- Frame seal round a fixed plastic wall in an air chamber; it keeps the air of two ports apart.
- Positions are from the shaft axis and the chamber's mid-height.
- Surfaces to seal: a hub of radius 3.2 that turns 90° to and fro, a still wall of radius 8, and flat ends at ±4.5.
- The chamber's outer corner at the floor has radius 1; the other corners are sharp.
- Groove: 1.4 wide, with its floor at radii 4.05 and 7.15 and at heights ±3.65.
- The seal is stretched over one cheek of the wall into the groove.
- Pressure up to 0.6 MPa from either side, up to 360 reversals a minute.
- Greased at assembly; the air carries no oil.
- 1,200 needed each year.

A standard O-ring would round off the chamber's sharp corners and leave leaks there, so this is a moulded frame with the chamber's own outline. Nitrile stretches over the cheek and suits the grease.

The section is 1 mm deep from the groove's floor and stands 0.15 mm past each surface, a squeeze of 15%. The body is 1 mm wide in the 1.4 mm groove, so the squeezed rubber has room to spread.

Only a lip 0.5 mm wide reaches the surfaces, which limits drag on the turning hub. The lip is square at the sharp corners and rounded at the floor's outer corner, so it fills each one.

The mould parts at one edge of the lip, which keeps flash off the face that seals.

CAD program (CadQuery, mm):

```python
"""Stopper seal. Nitrile frame whose lip seals on the hub, the wall and both ends, and fills their corners; drawn unsqueezed."""

import cadquery as cq

LEAD_IN = 0.3
CHAMBER_D = 16
CHAMBER_H = 9
CHAMBER_CORNER = 1
HUB_D = 6.4
BAND_INSET = 0.2
LIP_W = 0.5
STOPPER_CORD = 1
STOPPER_SQUEEZE = 0.15


def chamber_section(inset, inner):
    """The chamber's section about its middle, from radius inner outward, less inset at the wall and both ends. Only the floor's corner is round."""
    wall = CHAMBER_D / 2 - inset
    end = CHAMBER_H / 2 - inset
    corner = max(CHAMBER_CORNER - inset, LEAD_IN)
    return (
        cq.Workplane("XZ")
        .moveTo(inner, -end)
        .lineTo(wall - corner, -end)
        .tangentArcPoint((corner, corner))
        .lineTo(wall, end)
        .lineTo(inner, end)
        .close()
    )


groove_floor = STOPPER_CORD - STOPPER_SQUEEZE
band = chamber_section(BAND_INSET, HUB_D / 2 + BAND_INSET).extrude(STOPPER_CORD / 2, both=True)
lip = chamber_section(-STOPPER_SQUEEZE, HUB_D / 2 - STOPPER_SQUEEZE).extrude(LIP_W / 2, both=True)
opening = chamber_section(groove_floor, HUB_D / 2 + groove_floor).extrude(STOPPER_CORD, both=True)

result = band.union(lip).cut(opening)
```
